The outer wings of a drone come off for transport. At each joint a main member takes the bending; the piece wanted here, 170 mm behind it, stops the wing from twisting, with about 1 kN up or down. Zero is the joint. Inboard lies a level box spar with a cavity 46 mm high and 21 mm wide, and an M8 screw comes down through its top at 110 mm. Outboard the wing rises 4.5 degrees. There the piece lies against a thin upright web that has 9 mm holes at 45 and 120 mm, 1.7 mm above the wing's reference line. It is pushed in and pulled out at every rigging. 80 a year.

The kink decides the process. Bending a bar by 4.5 degrees on edge is awkward to repeat, while a milling cutter takes the angle straight out of 20 mm plate. A laser would leave a rough, slanting edge with fine heat cracks in 7075, and 0.2 mm of play has no room for that.

Inboard the piece is 45.6 mm high and reaches 130 mm into the cavity, with 0.2 mm of play above and below, so the wing can't rock much. Sideways there is 1 mm in all, which makes rigging easy. The tip is tapered over 12 mm to find its way in. Outboard it falls to 24 mm at 140 mm, where the load has gone into the web.

At the joint 1 kN × 130 mm on 6,930 mm³ is 19 MPa, so strength doesn't choose the alloy. I take 7075-T6 because its edges and M8 threads stand repeated rigging better. Two threads go through the plate for the web's screws, and a blind one, 17 mm deep, takes the screw from above.

The part in FreeCAD (millimetres):

```python
"""Rear tongue, lying flat: from the joint x runs out along the outer wing, y is up from its reference line and z goes through the thickness, so the inboard part slopes by the dihedral."""

import FreeCAD as App
import Part
from FreeCAD import Vector

SIDES = (-1, 1)  # lower, upper
PITCH = {3: 0.5, 4: 0.7, 5: 0.8, 6: 1, 8: 1.25, 10: 1.5, 12: 1.75}
PILOT = {3: 2.5, 4: 3.3, 5: 4.2, 6: 5, 8: 6.8, 10: 8.5, 12: 10.2}
DIHEDRAL = 4.5
REAR = (25, 50, 2)
WEB_Z = 1.7
TONGUE_T = 20
REAR_TONGUE_END = 24
REAR_TONGUE_IN, REAR_TONGUE_OUT, REAR_TONGUE_BOLTS, REAR_LOCK = 130, 140, [(45, 0), (120, 0)], 110
Y = Vector(0, 1, 0)
Z = Vector(0, 0, 1)


def rod(d, start, way, length):
    return Part.makeCylinder(d / 2, length, start, way)


def tapped(size, depth, start, way):
    """A blind thread with its deeper core hole."""
    return rod(size, start, way, depth).fuse(rod(PILOT[size], start, way, depth + 3 * PITCH[size])).removeSplitter()


def flat(*corners):
    points = [Vector(x, y, 0) for x, y in corners]
    return Part.Face(Part.makePolygon(points + points[:1]))


def plate(outline, thickness, holes=()):
    """holes: x, y, diameter."""
    part = outline.extrude(Z * thickness)
    for x, y, d in holes:
        part = part.cut(rod(d, Vector(x, y, -1), Z, thickness + 2))
    return part


def tongue_half(section):
    return section[1] / 2 - section[2] - 0.2


inward = REAR_TONGUE_IN
outward = REAR_TONGUE_OUT
end = REAR_TONGUE_END
bolts = REAR_TONGUE_BOLTS
locks = [REAR_LOCK]

half, level = tongue_half(REAR), App.Rotation(Z, -DIHEDRAL)
inner = [level.multVec(Vector(x, y, 0)) for x, y in ((0, half), (12 - inward, half), (-inward, half - 4), (-inward, 4 - half), (12 - inward, -half), (0, -half))]
outline = flat(*((p.x, p.y) for p in inner), *((outward, WEB_Z + k * end / 2) for k in SIDES))
part = plate(outline, TONGUE_T, [(s, WEB_Z + z, 8) for s, z in bolts])
for y in locks:
    part = part.cut(tapped(8, 17, level.multVec(Vector(-y, half, TONGUE_T / 2)), level.multVec(-Y)))

result = part
Part.show(result)
```
